- Holds the lower corner of a back pad to the stiff plate behind it, on a harness worn outdoors.
- The plate ends in a downward leg 24 mm wide and 2 mm thick, with straight sides and a tip rounded at 5 mm.
- Measured from the leg's rear face, the pad's rear face is 8 mm further forward. The part is fixed to the pad there, on both sides of the leg.
- The pad's outer edge is 31 mm from the leg's middle line, and its lower edge is 14 mm below the leg's tip. The corner between them is rounded at 20 mm.
- It should hold at least the last 10 mm of the leg.
- Loads are tugs in handling and putting on; the arm load doesn't pass through here.
- The leg must slide in and out by hand, without tools, each time the pad is washed.
- 100 a year.

A loop across the back of the leg is enough: the leg slides in lengthwise, and the loop stops the pad from swinging away. I make it from 1 mm nylon webbing, which washes with the pad and can't scratch the plate's finish.

The strip is 20 mm wide and is sewn on centred 7 mm above the tip, so it covers the last 17 mm of the leg. Its middle 24 mm lies flat on the leg. Each side then slopes forward at 45° through the 8 mm to the pad, and ends in a 7 mm hem for the stitching. That adds up to a cut length of about 62 mm.

The pad's rounded corner sets that height. Centred 1 mm above the tip, the strip would still cover 11 mm of the leg, but the lower corner of the outer hem would hang almost 3 mm over the pad's edge. At 7 mm both hems lie wholly on the pad. That corner is then only about 0.5 mm inside the edge, so the strip may be sewn a little higher but not lower.

A plain rectangle cut by laser has sealed edges that don't fray, and it needs no tool.

CAD program (CadQuery, mm):

```python
"""Leg pocket. z = 0 is the leg's rear face and +z points rearward, so the pad's rear face is at z = -8; x runs across the leg and y up it, from 7 mm above its tip, where the strip's middle is sewn."""

import math
import cadquery as cq

PLATE_T = 2
PLATE_EDGE = [(-31, 0), (-31, 40, 18), (-138, 40, 5), (-138, 64, 5), (-44, 64, 25), (-20, 82, 20), (26, 87, 60), (45, 97, 10), (66, 88, 50),
              (150, 90, 200), (200, 111, 200), (238, 132, 20), (272, 134, 8), (288, 76, 8), (250, 66, 60), (185, 72, 120), (128, 58, 70), (91, 22, 45), (91, 0)]  # up, out, radius
BAR_T = 6
WEB, TUCK = 1, 1  # webbing, and the radius that it folds to
BACK_PAD_AT = PLATE_T + BAR_T
POCKET_H = 20
POCKET_HEM = 7

LEG_W = PLATE_EDGE[3][1] - PLATE_EDGE[2][1]

angle = math.radians(45)
across, down = math.sin(angle), 1 - math.cos(angle)  # what a bend of radius 1 spans
outer = TUCK + WEB
slant = (BACK_PAD_AT - (TUCK + outer) * down) / math.sin(angle)
run, drop = slant * math.cos(angle), slant * math.sin(angle)

half = (
    cq.Workplane("XZ")
    .hLine(LEG_W / 2)
    .tangentArcPoint((TUCK * across, -TUCK * down))
    .line(run, -drop)
    .tangentArcPoint((outer * across, -outer * down))
    .hLine(POCKET_HEM)
    .vLine(WEB)
    .hLine(-POCKET_HEM)
    .tangentArcPoint((-TUCK * across, TUCK * down))
    .line(-run, drop)
    .tangentArcPoint((-outer * across, outer * down))
    .hLine(-LEG_W / 2)
    .close()
    .extrude(POCKET_H / 2, both=True)
)

result = half.mirror("YZ", union=True)
```
